In a robot's shoulder, one piece joins the motor, the strain wave reducer above it and the fixed ring around them. Datum: the ring's top face, on the joint's axis.

- Ring: bore Ø110, 28 deep; twelve M4 threads on Ø118, the first at 15°.
- Reducer: flange Ø110, seated 6 above the datum; twelve M4 on Ø102, the first at 0°. Its diaphragm, inside Ø87, flexes along the axis and must not touch. The sealing ring is 90 x 2.
- Motor: face 18 below the datum; pilot Ø70 x 2.5; four M6 on Ø90 at 45°; sealing ring 73 x 2. Its shaft, which has a seal of its own in the motor, passes up into the reducer.
- The turning arm's skirt, bore Ø127, starts 2 above the datum. Air should enter there only through a gap of about 0.5 mm.
- Loads: 240 N m tilt, 178 N m twist. Grease must stay in.
- 400 a year.

Everything here is concentric, and both pilots must agree, so the flange is turned from 6061-T6 and then drilled.

A spigot of Ø109.88, 18 long, centres it in the ring. The rim is Ø126, which leaves 0.5 mm to the arm's skirt, and 8 thick. It stands 2 mm above the reducer's seat and so forms the reducer's pilot. The Ø70 bore centres the motor and lets its shaft through.

Inside Ø87.5 the seat is turned 1 mm lower, so that the diaphragm can flex. A recess only as wide as the reducer's body, Ø85, is too narrow: the diaphragm's outermost 1 mm, from Ø85 to Ø87, still lies on the seat. Ø87.5 clears it by 0.25 mm all round, and leaves 1.25 mm of land inside the sealing ring's groove. Face grooves 2.7 wide and 1.5 deep take the two sealing rings, one on each side.

Under tilt, the hardest loaded of the twelve rim screws sees 4 × 240 / (12 × 0.118) = 680 N. The reducer's threads are 14 deep and the motor's 15. They lie on different circles and angles, so they pass each other inside the 24 mm between the faces.

The part in CadQuery (millimetres):

```python
"""J1 flange."""

import cadquery as cq

PITCH = {4: 0.7, 6: 1}
CLEAR = {4: 4.5}

LARGE_FIT = 0.12
LEAD_IN = 0.5
SERVO_PILOT, SERVO_PCD, SERVO_SCREW = 70, 90, 6
GEAR_FLANGE, GEAR_PCD, GEAR_SCREW, GEAR_BODY, GEAR_O_RING = 110, 102, 4, 85, 90
GEAR_SCREWS = 12
GROOVE_W, GROOVE_DEPTH = 2.7, 1.5  # face groove for a 2 mm O-ring
FLANGE_D, FLANGE_T, FLANGE_RIM_T, FLANGE_SPIGOT_D, FLANGE_SPIGOT_L = 126, 6, 8, 110, 18  # motor flanges
FLANGE_SCREWS = (118, 12, 15)  # pitch circle, count, first angle
HAT_RELIEF = 1  # room under each hat's diaphragm, which flexes along the axis
HAT_REACH = 1.25  # how far that room reaches outside the reducer's body; the diaphragm itself reaches 1


def turn(corners):
    """Revolves (radius, height) corners about an upright axis."""
    return cq.Workplane("XZ").polyline(corners).close().revolve(360, (0, 0, 0), (0, 1, 0))


def face_groove(o_ring, low):
    return cq.Workplane("XY", origin=(0, 0, low)).circle(o_ring / 2 + GROOVE_W).circle(o_ring / 2).extrude(GROOVE_DEPTH)


def holes(d, depth, z, pcd, count, start=0):
    """A circle of holes from height z; a negative depth runs down."""
    return cq.Workplane("XY", origin=(0, 0, z)).polarArray(pcd / 2, start, 360, count).circle(d / 2).extrude(depth)


def flange_section():
    motor, pilot, spigot, rim, low, c = SERVO_PILOT / 2, GEAR_FLANGE / 2, (FLANGE_SPIGOT_D - LARGE_FIT) / 2, FLANGE_D / 2, -FLANGE_SPIGOT_L, LEAD_IN
    return [(motor, low + c), (motor + c, low), (spigot - c, low), (spigot, low + c), (spigot, 0), (rim, 0), (rim, FLANGE_RIM_T - c), (rim - c, FLANGE_RIM_T),
            (pilot + c, FLANGE_RIM_T), (pilot, FLANGE_RIM_T - c), (pilot, FLANGE_T),
            (GEAR_BODY / 2 + HAT_REACH, FLANGE_T), (GEAR_BODY / 2 + HAT_REACH, FLANGE_T - HAT_RELIEF), (motor, FLANGE_T - HAT_RELIEF)]


motor_o_ring = SERVO_PILOT + 3
gear_depth = 4 * GEAR_SCREW - 2
servo_depth = 2 * SERVO_SCREW + 3

flange = (
    turn(flange_section())
    .cut(face_groove(GEAR_O_RING, FLANGE_T - GROOVE_DEPTH))
    .cut(face_groove(motor_o_ring, -FLANGE_SPIGOT_L))
    .cut(holes(CLEAR[4], -FLANGE_RIM_T, FLANGE_RIM_T, *FLANGE_SCREWS))
    # tapped holes for the reducer: thread, then core
    .cut(holes(GEAR_SCREW, -gear_depth, FLANGE_T, GEAR_PCD, GEAR_SCREWS))
    .cut(holes(GEAR_SCREW - PITCH[GEAR_SCREW], -(gear_depth + 2 * PITCH[GEAR_SCREW]), FLANGE_T, GEAR_PCD, GEAR_SCREWS))
    # tapped holes for the servo, from below
    .cut(holes(SERVO_SCREW, servo_depth, -FLANGE_SPIGOT_L, SERVO_PCD, 4, 45))
    .cut(holes(SERVO_SCREW - PITCH[SERVO_SCREW], servo_depth + 2 * PITCH[SERVO_SCREW], -FLANGE_SPIGOT_L, SERVO_PCD, 4, 45))
)

result = flange
```
